A lid weighing 1.7 kg hangs on a rear hinge, and this part links the plate on top of the lid to the hinge pin. Measured from the pin's axis, the plate lies 26.5 mm up and is held by two M4 countersunk screws 25 mm apart, directly above the pin; the pin runs in two pressed-in plastic bushes, 8.08 mm outside, 20 mm long, with 11 x 1 mm flanges, between side faces 53.4 mm apart, and the base below has its top 8 mm under the axis. At 105 degrees of opening the part's rear side must rest on a flat slope 6 mm from the axis, touching 8.5 to 20.2 mm along from it, and hold 11 N·m there, which loads the pin with about 800 N. The yearly need is 60.

The leg is both link and stop, so its rear side is simply a flat face 6 mm behind the pin's axis, which lands on the slope. With the front made the same, the leg is 12 mm thick. That leaves 2 mm round the 8 mm bore and 4 mm beside each M4 thread.

At 51 mm wide it leaves 2.4 mm between the side faces: two flanges and 0.4 mm of play. The lower end is rounded to 6 mm radius and clears the base by 2 mm as it turns.

Against the stop, the plate tries to lift off the leg's edge, 6 mm from the screws: 11 / 0.006 / 2 = about 920 N in each. The threads are therefore 10 mm deep. Bending through the screw holes is only about 11 MPa.

I mill it from 6061-T6, tumble it and anodise it.

CAD program (CadQuery, mm):

```python
"""Hinge leg. Its origin is on the pin's axis, midway along the leg: x to the rear, y up, z along the pin."""

import cadquery as cq

LID_TOP = 244.5
PIN_Y = 236
PIN_Z = 218
ARM_W = 51
LEG_T = 12
LEG_SCREWS = [(x, PIN_Y) for x in (-12.5, 12.5)]
BUSH_D = 8
M4_TAP = (10, 12)  # depths of thread and drill in blind holes


def tapped(plane, points, d, core, depths):
    """The room of blind tapped holes, from the plane along its normal."""
    thread, drill = depths
    holes = cq.Workplane(plane).pushPoints(points)
    return holes.circle(core / 2).extrude(drill).union(
        cq.Workplane(plane).pushPoints(points).circle(d / 2).extrude(thread)
    )


leg = (
    cq.Workplane("XY")
    .moveTo(LEG_T / 2, 0)
    .lineTo(LEG_T / 2, LID_TOP - PIN_Z)
    .lineTo(-LEG_T / 2, LID_TOP - PIN_Z)
    .lineTo(-LEG_T / 2, 0)
    .threePointArc((0, -LEG_T / 2), (LEG_T / 2, 0))
    .close()
    .moveTo(0, 0)
    .circle(BUSH_D / 2)
    .extrude(ARM_W / 2, both=True)
)

top = cq.Plane(origin=(0, LID_TOP - PIN_Z, 0), xDir=(1, 0, 0), normal=(0, -1, 0))
result = leg.cut(tapped(top, [(0, x) for x, _ in LEG_SCREWS], 4, 3.3, M4_TAP))
```
